- Carries rotor, brake hub, resolver and pinion of a servo motor: 40 N m peak, reversing, 2,600 rpm, 5,000 a year.
- Datum: motor's mounting face, z = 0, positive rearward.
- Pinion shank: rear end at z = −15; its bore has a 1:10 taper that would measure 20 mm at −14, and is free forward to −37; 5 × 5 × 16 key at −26; M6 screw from the front. The pinion, 16 mm in pitch diameter with its teeth's middle at z = −76.5, drives the two or three spur wheels of the arm's reducer at once.
- Seal lip: 25 mm, z = −5.5 to 1.5, oil in front.
- Bearings: 30 mm bore at z = 6 to 22, which locates the shaft; 25 mm bore at 150.5 to 165.5.
- Rotor core with end plates: 36 mm bore, z = 31.5 to 129.5; 10 × 8 × 80 key.
- Brake hub: 30 mm bore, z = 130 to 146; 8 × 7 × 14 key.
- Resolver rotor: 12.7 mm bore, z = 171.7 to 187.2, held by an M12 × 1 nut 6 mm thick.

Core, brake hub, rear bearing and resolver go on from the rear, so the diameters fall that way from one 39 mm collar: 36, 30, 25, 20 and 12.7 mm. The collar also stops the front bearing's inner ring.

- It is 42CrMo4, turned from bar. The narrowest place with full torque is the 19.4 mm relief behind the cone: 16 × 40,000 / (π × 19.4³) = 28 MPa in shear, low enough for reversing load. This holds while the spur wheels stand evenly round the pinion and share the load, so that their side forces cancel. A single wheel would push, at the teeth's 20° pressure angle, with 40,000 / (8 × cos 20°) = 5,320 N, 62 mm ahead of the relief, and add 32 × 330,000 / (π × 19.4³) = 460 MPa in bending: too much.
- The cone grips the pinion without play. An M6 thread 18 mm deep in the nose draws it up.
- The seal's track is hardened and plunge ground to Ra 0.4, so no spiral marks pump oil.
- Bearing seats are drawn 0.01 mm over size and ground in one holding with the cone, so the pinion runs true. That holding is between centres, which plain ends wouldn't take: so the mouth of the M6 hole has a 60° countersink 9 mm wide, and the rear end a 60° centre hole 5 mm wide. The countersink is 2.6 mm deep where it meets the thread, and leaves 15.4 mm of it. The same centres hold the shaft at assembly, while the stator slides over the magnets.
- Circlip grooves hold the front bearing and the brake hub. Reliefs at the ground shoulders let the wheel run out.

CAD program (CadQuery, mm):

```python
"""Shaft."""

import math
import cadquery as cq

LEAD_IN = 0.5
PITCH = {3: 0.5, 4: 0.7, 5: 0.8, 6: 1, 10: 1.5}
SEAL_D = 25
FRONT_BEARING, FRONT_BEARING_AT = (30, 62, 16, 40.3, 9.5), 6
REAR_BEARING, REAR_BEARING_AT = (25, 52, 15, 33.6, 7.9), 150.5
RETAINER_AT = FRONT_BEARING_AT + FRONT_BEARING[2]
REAR_AT = 153.5
RESOLVER_SEAT = 18
NOSE_D, NOSE_TAPER, NOSE_AT, NOSE_END_AT = 20, 1 / 10, -37, -14  # the shaft's cone; drawn up by 11 kN of the screw, it holds 70 N m without play
NOSE_KEY, NOSE_KEY_AT = (5, 5, 16, 3, 2.3), -26  # DIN 6885: width, height, length, depth in shaft and hub
PINION_SCREW = 6
NOSE_THREAD_L = 18
SHEET_T, SHEETS, STACK_AT = 0.5, 180, 35.5
STACK_L = SHEETS * SHEET_T
CORE_BORE = 36
PLATE_T = 4
CORE_KEY = (10, 8, 80, 5, 3.3)
HUB_KEY = (8, 7, 14, 4, 3.3)
HUB_AT, HUB_END_AT = 130, 146
RESOLVER_BORE = 12.7
RESOLVER_L = 15.5
RESOLVER_AT = REAR_AT + RESOLVER_SEAT
RESOLVER_PRESET = 0.2  # its rotor is set back: the bearing's play and the housing's growth bring it in line with its stator
RESOLVER_ROTOR_AT = RESOLVER_AT + RESOLVER_PRESET
NUT_D = 12
NUT_PITCH = 1
COLLAR_D, SHAFT_STEP_D, SHAFT_END_AT = 39, 20, 193.5
FRONT_SEAT_AT, REAR_SEAT_END_AT = 2.3, 166.5
CLIP_GROOVE_D = 28.6
CLIP_GROOVE_W = 1.6
RELIEF_W, RELIEF_DEPTH = 1.5, 0.2
BEARING_GRIP = 0.01
CENTRE_ANGLE, NOSE_CENTRE_D = 60, 9  # the shaft is ground between centres; the front one is the mouth of the screw's hole
END_CENTRE_D, END_CENTRE_DRILL, END_CENTRE_DEPTH = 5, 2.5, 5.5


def slope(degrees):
    return math.tan(math.radians(degrees))


def turned(points):
    """The solid of revolution about z, from (radius, z) corners."""
    return cq.Workplane("XZ").polyline(points).close().revolve(360, (0, 0), (0, 1))


def ring(bore, outside, z0, z1):
    return cq.Workplane("XY", origin=(0, 0, z0)).circle(outside / 2).circle(bore / 2).extrude(z1 - z0)


def tap_drill_depth(size, thread_l):
    return thread_l + 3 * PITCH[size]


def tapped_hole(size, thread_l):
    """A blind tapped hole that runs down from z = 0, with the tap drill's run-on and point."""
    core, depth = (size - PITCH[size]) / 2, tap_drill_depth(size, thread_l)
    return turned([(0, 1), (size / 2, 1), (size / 2, -thread_l), (core, -thread_l), (core, -depth), (0, -depth - core * slope(20))])


def nose_r(station):
    """The radius of the cone on which the shank sits."""
    return (NOSE_D - (NOSE_END_AT - station) * NOSE_TAPER) / 2


SHAFT_STEPS = [  # diameter, from, to, behind the cone; the shaft's z is the station, the distance behind the motor's mounting face
    (SEAL_D, NOSE_END_AT, FRONT_SEAT_AT),
    (FRONT_BEARING[0] + BEARING_GRIP, FRONT_SEAT_AT, RETAINER_AT),
    (COLLAR_D, RETAINER_AT, STACK_AT - PLATE_T),
    (CORE_BORE, STACK_AT - PLATE_T, HUB_AT),
    (FRONT_BEARING[0], HUB_AT, REAR_BEARING_AT),
    (REAR_BEARING[0] + BEARING_GRIP, REAR_BEARING_AT, REAR_SEAT_END_AT),
    (SHAFT_STEP_D, REAR_SEAT_END_AT, RESOLVER_ROTOR_AT),
    (RESOLVER_BORE - 0.02, RESOLVER_ROTOR_AT, RESOLVER_AT + RESOLVER_L - 2.5),
    (NUT_D, RESOLVER_AT + RESOLVER_L - 2.5, SHAFT_END_AT),
]
SHAFT_GROOVES = [  # diameter, from, to: circlips, grinding reliefs, the thread's relief
    (CLIP_GROOVE_D, FRONT_BEARING_AT - CLIP_GROOVE_W + 0.05, FRONT_BEARING_AT + 0.05),
    (CLIP_GROOVE_D, HUB_END_AT - 0.05, HUB_END_AT - 0.05 + CLIP_GROOVE_W),
    (NOSE_D - 3 * RELIEF_DEPTH, NOSE_END_AT - RELIEF_W, NOSE_END_AT),
    *[(round(d) - 2 * RELIEF_DEPTH, z1 - RELIEF_W, z1) for d, z0, z1 in SHAFT_STEPS[:2]],
    *[(round(d) - 2 * RELIEF_DEPTH, z0, z0 + RELIEF_W) for d, z0, z1 in SHAFT_STEPS[3:6]],
    (NUT_D - 1.6 * NUT_PITCH, SHAFT_STEPS[-1][1], SHAFT_STEPS[-1][1] + 2 * NUT_PITCH),
]
CORE_KEY_AT, HUB_KEY_AT = STACK_AT + STACK_L / 2, (HUB_AT + RELIEF_W + HUB_END_AT) / 2 - 0.2
KEY_SEATS = {"Core": (CORE_KEY, CORE_BORE / 2, CORE_KEY_AT), "Hub": (HUB_KEY, FRONT_BEARING[0] / 2, HUB_KEY_AT), "Pinion": (NOSE_KEY, nose_r(NOSE_KEY_AT), NOSE_KEY_AT)}  # key, radius, station


def shaft_profile():
    """(radius, z) along the shaft; an edge that stands more than 2 * LEAD_IN in diameter over the next step has a lead-in."""
    points = [(nose_r(NOSE_AT) - LEAD_IN, NOSE_AT), (nose_r(NOSE_AT + LEAD_IN), NOSE_AT + LEAD_IN), (NOSE_D / 2, NOSE_END_AT)]
    diameters = [NOSE_D, *[d for d, z0, z1 in SHAFT_STEPS], 0]
    for k, (d, z0, z1) in enumerate(SHAFT_STEPS):
        r = d / 2
        points += [(r - LEAD_IN, z0), (r, z0 + LEAD_IN)] if d > diameters[k] + 2 * LEAD_IN else [(r, z0)]
        points += [(r, z1 - LEAD_IN), (r - LEAD_IN, z1)] if d > diameters[k + 2] + 2 * LEAD_IN and z1 > RETAINER_AT else [(r, z1)]
    return points


# (radius, z) of the two centres
NOSE_CENTRE = [(0, NOSE_AT + NOSE_CENTRE_D / 2 / slope(CENTRE_ANGLE / 2)), (NOSE_CENTRE_D / 2, NOSE_AT)]
END_CENTRE = [
    (END_CENTRE_D / 2, SHAFT_END_AT),
    (END_CENTRE_DRILL / 2, SHAFT_END_AT - (END_CENTRE_D - END_CENTRE_DRILL) / 2 / slope(CENTRE_ANGLE / 2)),
    (END_CENTRE_DRILL / 2, SHAFT_END_AT - END_CENTRE_DEPTH),
    (0, SHAFT_END_AT - END_CENTRE_DEPTH),
]


shaft = turned([*NOSE_CENTRE, *shaft_profile(), *END_CENTRE])
for d, z0, z1 in SHAFT_GROOVES:
    shaft = shaft.cut(ring(d, COLLAR_D + 2, z0, z1))
for (width, _, length, depth, _), seat_r, z in KEY_SEATS.values():
    seat = cq.Workplane("YZ", origin=(seat_r - depth, 0, z)).slot2D(length, width, 90).extrude(depth + 1)
    shaft = shaft.cut(seat)
shaft = shaft.cut(tapped_hole(PINION_SCREW, NOSE_THREAD_L).rotate((0, 0, 0), (1, 0, 0), 180).translate((0, 0, NOSE_AT)))

result = shaft
```
